A microtome's handwheel carries a sprung bolt that must lock it at 12 o'clock only. This fixed part behind the wheel receives the bolt. Positions are from the wheel's axis.

- It stands on a post's vertical face, 52 mm wide, with M5 threads 89 mm below the axis at ±8 mm and 79 mm below at ±19 mm.
- Hood and wheel leave 5.7 mm in front of that face. The wheel's 40 mm hub passes through.
- Bolt: 6.92 mm thick, at 69.5 mm radius. Released at any angle, it slides round under 6 N until it drops in. Locked, it pushes sideways with 78 N.
- Behind the plate hang a latch switch, on an M3 screw 11 mm to the rear of the locked bolt's axis, and an encoder reader with M3 threads 33 and 45 mm to the rear of the wheel's axis. The reader runs 0.5 mm off its ring.
- Dry, with wax dust; 10 to 40 °C.
- 300 a year.

The bolt may be let go anywhere, so it needs an unbroken track. A full disc of 152 mm covers its path, which reaches 73 mm radius, and the only opening there that is wide enough for the bolt is the slot at the top. The slot is 7.6 mm wide, 0.34 mm more than the bolt on each side, and 9 mm long radially, so small errors of height do not matter. Above it the plate rises to 79.5 mm, which leaves 5.5 mm of steel.

The plate is held only at its foot, 148.5 mm below the bolt. It is 4.76 mm thick. Even a strip as narrow as its 54 mm foot would bend only 6 × 148.5³/(3 × 210,000 × 485) = 0.06 mm, little beside the reader's 0.5 mm gap. That thickness also sinks the M5 heads, 3.1 mm deep, which must be flush because the hood stands just in front.

The outline is flat, so S235 is laser-cut, then countersunk and tapped in a jig and zinc plated. A 44 mm hole clears the hub by 2 mm all round.

The model, in CadQuery:

```python
"""Catch plate."""

import cadquery as cq

SIDES = (-1, 1)
CLEAR = {3: 3.4, 4: 4.5, 5: 5.5, 6: 6.6}  # ISO 273 medium
HEAD = 2.24
THICK = 4.76
DECK = 66
SHAFT_Z = 165
WHEEL_R = 76
LATCH_R = 69.5
LATCH_D = 7
READER_SCREWS = [(33, 0), (45, 0)]
CATCH_SCREWS = [(s * x, z) for s in SIDES for x, z in ((8, 76), (19, 86))]
SENSOR_HOLE = 15

bottom = DECK + 2 - SHAFT_Z
top = LATCH_R + 10

plate = (
    cq.Workplane("XY", origin=(0, bottom, 0))
    .box(2 * 27, top - bottom, THICK, centered=(True, False, False))
    .edges("|Z")
    .fillet(3)
    .union(cq.Workplane("XY").circle(WHEEL_R).extrude(THICK))
)

plate = plate.faces(">Z").workplane(origin=(0, 0, THICK)).hole(44)
plate = (
    plate.faces(">Z")
    .workplane(origin=(0, 0, THICK))
    .center(0, LATCH_R)
    .slot2D(LATCH_D + 2, LATCH_D + 0.6, 90)
    .cutThruAll()
)
plate = (
    plate.faces(">Z")
    .workplane(origin=(0, 0, THICK))
    .pushPoints([(x, z - SHAFT_Z) for x, z in CATCH_SCREWS])
    .cskHole(CLEAR[5], HEAD * 5, 90)
)
plate = (
    plate.faces(">Z")
    .workplane(origin=(0, 0, THICK))
    .pushPoints(READER_SCREWS)
    .cskHole(CLEAR[3], HEAD * 3, 90)
)
plate = (
    plate.faces(">Z")
    .workplane(origin=(0, 0, THICK))
    .pushPoints([(SENSOR_HOLE - 4, LATCH_R)])
    .hole(3)
)

result = plate
```
